Where an alternator's field coils turn round the ends of their poles, no iron lies over them, and at 1,500 rpm each coil end pulls outward with about 1.75 kg × 157² × 0.095 m = 4.1 kN. Three supports a pole share this, in holes of 14.05 mm that run lengthwise through the 400 mm long pole shoe, with their centres 30 mm apart in a plane 131 mm from the rotor's axis; the coil ends occupy 208.5 to 244.5 mm either side of the core's middle, and their tops, with 0.5 mm of insulation, lie 124 mm from the axis. At the rectifier end the supports must also reach over part of a 28 mm long ring that lies against the coils, 248 mm across; the twelve in each set make 3,600 a year.

Each support is a short cantilever at both ends of the shoe, so one straight bar through the hole serves both coil ends. It is sawn from bright bar, which already has the diameter and finish to slide in.

At 14 mm across, its underside lies 131 − 7 = 124 mm from the axis, right on the coil's top. It takes 4,100 / 3 = 1,370 N, 26.5 mm from the core's face, and its own overhang adds 0.07 × 157² × 0.131 = 226 N at 29 mm: 43 N m on 269 mm³, or 159 MPa. Mild steel of 235 MPa would leave a factor of only 1.5, so I use 42CrMo4. Being magnetic, it also fills its hole in the shoe for the flux.

The length is 502 mm. Set 7 mm toward the rectifier, the bar ends 244 mm from the core's middle on one side, practically flush with the coil. On the other it reaches 258 mm, 13.5 mm over the ring.

The model, in build123d:

```python
"""Coil support. Runs through a pole's shoe and reaches over the end turns."""

from build123d import *

def both(half, middle=0):
    return middle - half, middle + half


CORE_L = 400
FIELD_BUILD = 36
COIL_EYE = CORE_L + 16
LACING_RING = 28
SUPPORT_D, SUPPORT_L = 14, COIL_EYE + 2 * FIELD_BUILD + LACING_RING / 2
WAY = {"x": (1, 0, 0), "y": (0, 1, 0), "z": (0, 0, 1), "-x": (-1, 0, 0), "-y": (0, -1, 0), "-z": (0, 0, -1)}


def circles(d, *centres, bore=0):
    with BuildSketch() as face:
        with Locations(*(centres or [(0, 0)])):
            Circle(d / 2)
            if bore:
                Circle(bore / 2, mode=Mode.SUBTRACT)
    return face.sketch


def prism(axis, span, sketch, mode=Mode.ADD):
    """Extrudes a sketch along an axis, between two coordinates."""
    start, end = sorted(span)
    plane = {"x": Plane.YZ.offset(start), "y": Plane.XZ.offset(-start), "z": Plane.XY.offset(start)}[axis]
    extrude(plane * sketch, amount=end - start, dir=WAY[axis], mode=mode)


with BuildPart() as part:
    prism("x", both(SUPPORT_L / 2), circles(SUPPORT_D))

result = part.part
```
